The front of an outdoor robot needs a skin that wraps round both corners and lies flush with its neighbours. With heights from the ground and lengths from the body's centre, the body is 536 mm wide and 728 mm long at 295 mm height, with ends bowed to a 1,150 mm radius, flanks to 6,000 mm and corners of 52 mm, and leans in by 4 mm at 500 mm height and 23.5 mm at 705 mm. The side panels end 227 mm ahead of the centre, a camera band begins 0.4 mm above a line that runs at 615 mm height and sweeps up to 636 mm at the corners, a belly pan fills the inside up to 277 mm, and a lamp window of 464 x 108 mm with 22 mm corners sits centred at 441 mm. It faces sun, rain and knocks at walking pace; 200 a year.

A curved skin some 530 mm wide at 200 a year doesn't pay for an injection tool. It is vacuum formed from 4 mm ASA sheet, which thins to about 3 mm and keeps its colour in sunlight, and trimmed by a router.

The shape releases by itself when pulled forward off the mould: the flanks close in by about 3 mm each between the seam and the corners, and top and bottom are open edges. Drawn 136 mm deep, the sheet must thin: from seam to seam the skin measures 712 mm round the front and 527 mm straight across, so 4 mm come down to 4 x 527 / 712 = 3.0 mm on average, where 3 mm sheet would leave 2.2 mm. The mould runs on past the top and bottom edges, so that its steep ends stretch only waste. But sheet stops stretching where it touches the cooler mould: if the bow kept its full 4 mm, the other 90 mm of sheet would have to cover 272 mm of corners and flanks, and thin to 4 x 90 / 272 = 1.3 mm. So the hot sheet is first blown into a bubble, which spreads the stretch, and the mould then rises into it. Corners and flanks may still come out under 3 mm, so their wall is to be measured on the first panels. The bow stiffens the wide front without ribs.

The panel starts at 272 mm, so it overlaps the belly pan by 5 mm and rain runs off outside. Its rear edges stop 0.8 mm short of the side panels. The upper edge follows the band's sweep. The window's opening is 0.8 mm larger each way, which leaves a 0.4 mm gap all round.

Formed sheet has no bosses, so the back stays plain and any fixings are bonded to it.

CAD program (FreeCAD, mm):

```python
"""Front panel."""

import FreeCAD as App
import Part
from FreeCAD import Vector
from math import acos, atan2, cos, degrees, hypot, radians, sin, tan

HALF_WIDTH, HALF_LENGTH = 268, 364
FLANK_BOW, END_BOW, CORNER = 6000, 1150, 52
WALL = 3
SEAM = 0.8
BELLY = 92
HEM = 272
CREASE = 295
DRAFT = 1
TUMBLEHOME = [(CREASE, 0), (500, 4), (705, 23.5)]  # height, and how far the wall leans in there
BROW, BAND_FOOT, BAND_TOP = 615, 636, 672
FRONT_SEAM = -227
FACE_WIDTH, FACE_HEIGHT, FACE_Z = 464, 108, 441
FAR = 900


def plan(inset, z):
    """The body from above: bowed ends and flanks, round corners."""
    flank_x = FLANK_BOW - HALF_WIDTH
    end_y = END_BOW - HALF_LENGTH

    # The corner arc touches both bows, so its centre lies at a known distance from each of theirs
    to_flank, to_end = FLANK_BOW - CORNER, END_BOW - CORNER
    apart = hypot(flank_x, end_y)
    a = acos((apart**2 + to_flank**2 - to_end**2) / (2 * apart * to_flank)) - atan2(end_y, flank_x)
    x = to_flank * cos(a) - flank_x
    y = to_flank * sin(a)
    b = degrees(atan2(y + end_y, x))
    a = degrees(a)

    flank, end, corner = FLANK_BOW - inset, END_BOW - inset, CORNER - inset
    arcs = [
        (flank, -flank_x, 0, -a, a),
        (corner, x, y, a, b),
        (end, 0, -end_y, b, 180 - b),
        (corner, -x, y, 180 - b, 180 - a),
        (flank, flank_x, 0, 180 - a, 180 + a),
        (corner, -x, -y, 180 + a, 180 + b),
        (end, 0, end_y, 180 + b, 360 - b),
        (corner, x, -y, 360 - b, 360 - a),
    ]
    return Part.Wire([
        Part.makeCircle(radius, Vector(cx, cy, z), Vector(0, 0, 1), start, stop)
        for radius, cx, cy, start, stop in arcs
    ])


def tuck(z):
    return (CREASE - z) * tan(radians(DRAFT))


def loft(wires):
    return Part.makeLoft(wires, True, False, False, 8)


def hull(inset):
    upper = loft([plan(inset + lean, z) for z, lean in TUMBLEHOME])
    lower = loft([plan(inset + tuck(z), z) for z in (BELLY - 30, CREASE)])
    return upper.fuse(lower).removeSplitter()


def brow():
    """The band is deeper across the front, and sweeps up round the corners."""
    half = [(210, BROW), (248, BAND_FOOT), (300, BAND_FOOT), (300, FAR)]
    points = [Vector(x, 0, z) for x, z in half + [(-x, z) for x, z in half[::-1]]]
    band = Part.Face(Part.makePolygon(points + points[:1])).extrude(Vector(0, -FAR, 0))
    for x, radius in ((210, 90), (248, 12)):
        edges = [
            e for e in band.Edges
            if abs(e.Length - FAR) < 0.01 and abs(abs(e.CenterOfMass.x) - x) < 0.01
        ]
        band = band.makeFillet(radius, edges)
    return band


panel = Part.makeBox(
    2 * FAR, FRONT_SEAM - SEAM + FAR, BAND_TOP - HEM, Vector(-FAR, -FAR, HEM)
)
panel = panel.common(hull(0)).cut(hull(WALL))
panel = panel.cut(brow())

wide, high = FACE_WIDTH + SEAM, FACE_HEIGHT + SEAM
opening = Part.makeBox(wide, FAR, high, Vector(-wide / 2, -FAR, FACE_Z - high / 2))
opening = opening.makeFillet(22, [e for e in opening.Edges if abs(e.Length - FAR) < 0.01])

result = panel.cut(opening)
Part.show(result)
```
